A pump with its motor, about 14 kg when full of water, stands on this foot. The datum is the base surface, midway between the two rear base bolts; forward is toward the pump. The M10 base bolts are 125 mm apart, at 0 and 96 mm forward, and need some adjustment. The motor rests on four bosses 13 mm above the base, with M6 threads 50 mm apart at 7 and 82 mm forward, screwed from below.

The fan cover comes down to 4 mm above the base until 19 mm behind the datum. From 106 mm forward, a round flange comes down to 8 mm in the middle. At 88 mm forward and 7 mm to the left, seen from the fan, a rubber drain plug with a 7 mm head must be reachable from below. The motor's torque is 1.6 N m. Floors can be wet. 20,000 a year.

A flat plate cannot do it: the bosses are 13 mm up, and the M6 heads need room beneath. So the foot is a bridge of 3 mm DC01 sheet, blanked, pierced and bent in a progressive die and powder coated against wet floors. Its middle stands 10 mm clear of the base, which leaves 6 mm under the 4 mm screw heads. Sides sloping at 60° lead down to flat wings, 158 mm wide overall.

The wings have slots of 10.5 × 18 mm. The rear pair lies lengthwise and the front pair crosswise, so the rear bolts have play along the pump and the front ones across it. The slots stay clear of the bends, where they would be pulled out of shape.

The foot starts 17 mm behind the datum, 2 mm from the fan cover. In the middle it stops at 105 mm, just short of the round flange, while the wings run on past the front bolts and end at 120 mm. A 13 mm hole gives access to the drain plug.

The part in OpenSCAD (millimetres):

```openscad
// Foot. z = 0 is the floor, y = 0 the edge toward the fan.

$fn = 96;
eps = 0.1;

AXIS_H = 75;
CLEAR_M6 = 6.6;
FOOT_BOSS_H = 62;
FOOT_SCREW_X = 25;
FOOT_SCREW_YS = [85, 160];
WEEP_Y = 166;
FOOT_Y = 61;
FOOT_LEN = 137;
FOOT_W = 158;
FOOT_T = 3;
FOOT_R = 5;
FOOT_HOLE = 10.5;
FOOT_HOLE_X = 62.5;
FOOT_HOLE_YS = [78, 174];
FOOT_SLOT = 18;
BRIDGE_HALF = 40;
BRIDGE_LEN = 122;
FOOT_ANGLE = 60;
WEEP_ACCESS_X = -7;
WEEP_ACCESS_D = 13;
FOOT_RISE = AXIS_H - FOOT_BOSS_H - FOOT_T;
WING_X = BRIDGE_HALF + FOOT_RISE / tan(FOOT_ANGLE);

function arc(centre, r, from, to, steps = 16) =
    [for (i = [0:steps]) let (a = from + (to - from) * i / steps) centre + r * [cos(a), sin(a)]];

function reversed(points) = [for (i = [len(points) - 1:-1:0]) points[i]];

// The section of sheet bent along its middle line, with inside radius bend.
module strip(thickness, bend) {
    m = thickness / 2;
    r = bend + m;
    setback = r * tan(FOOT_ANGLE / 2);
    bridge_bend = [BRIDGE_HALF - setback, FOOT_RISE + m - r];
    wing_bend = [WING_X + setback, m + r];
    end = FOOT_W / 2 + eps;

    top = concat(
        [[0, FOOT_RISE + thickness]],
        arc(bridge_bend, r + m, 90, 90 - FOOT_ANGLE),
        arc(wing_bend, r - m, 270 - FOOT_ANGLE, 270),
        [[end, thickness]]
    );
    bottom = concat(
        [[0, FOOT_RISE]],
        arc(bridge_bend, r - m, 90, 90 - FOOT_ANGLE),
        arc(wing_bend, r + m, 270 - FOOT_ANGLE, 270),
        [[end, 0]]
    );

    for (s = [0, 1])
        mirror([s, 0])
            polygon(concat(top, reversed(bottom)));
}

module slot(length, width) {
    hull()
        for (s = [-1, 1])
            translate([s * (length - width) / 2, 0])
                circle(d = width);
}

// The foot from above.
module foot_outline() {
    notch_w = 2 * (WING_X + 12);

    difference() {
        offset(r = -FOOT_R) offset(delta = FOOT_R)
            offset(r = FOOT_R) offset(delta = -FOOT_R)
                difference() {
                    translate([-FOOT_W / 2, 0])
                        square([FOOT_W, FOOT_LEN]);
                    translate([-notch_w / 2, BRIDGE_LEN])
                        square([notch_w, 2 * (FOOT_LEN - BRIDGE_LEN)]);
                }

        for (i = [0, 1], s = [-1, 1])
            translate([s * FOOT_HOLE_X, FOOT_HOLE_YS[i] - FOOT_Y])
                rotate([90, 0][i])
                    slot(FOOT_SLOT, FOOT_HOLE);

        translate([WEEP_ACCESS_X, WEEP_Y - FOOT_Y])
            circle(d = WEEP_ACCESS_D);

        for (x = [-FOOT_SCREW_X, FOOT_SCREW_X], y = FOOT_SCREW_YS)
            translate([x, y - FOOT_Y])
                circle(d = CLEAR_M6);
    }
}

module foot() {
    intersection() {
        translate([0, FOOT_LEN + eps, 0])
            rotate([90, 0, 0])
                linear_extrude(FOOT_LEN + 2 * eps)
                    strip(FOOT_T, FOOT_T);
        translate([0, 0, -eps])
            linear_extrude(AXIS_H + eps)
                foot_outline();
    }
}

foot();
```
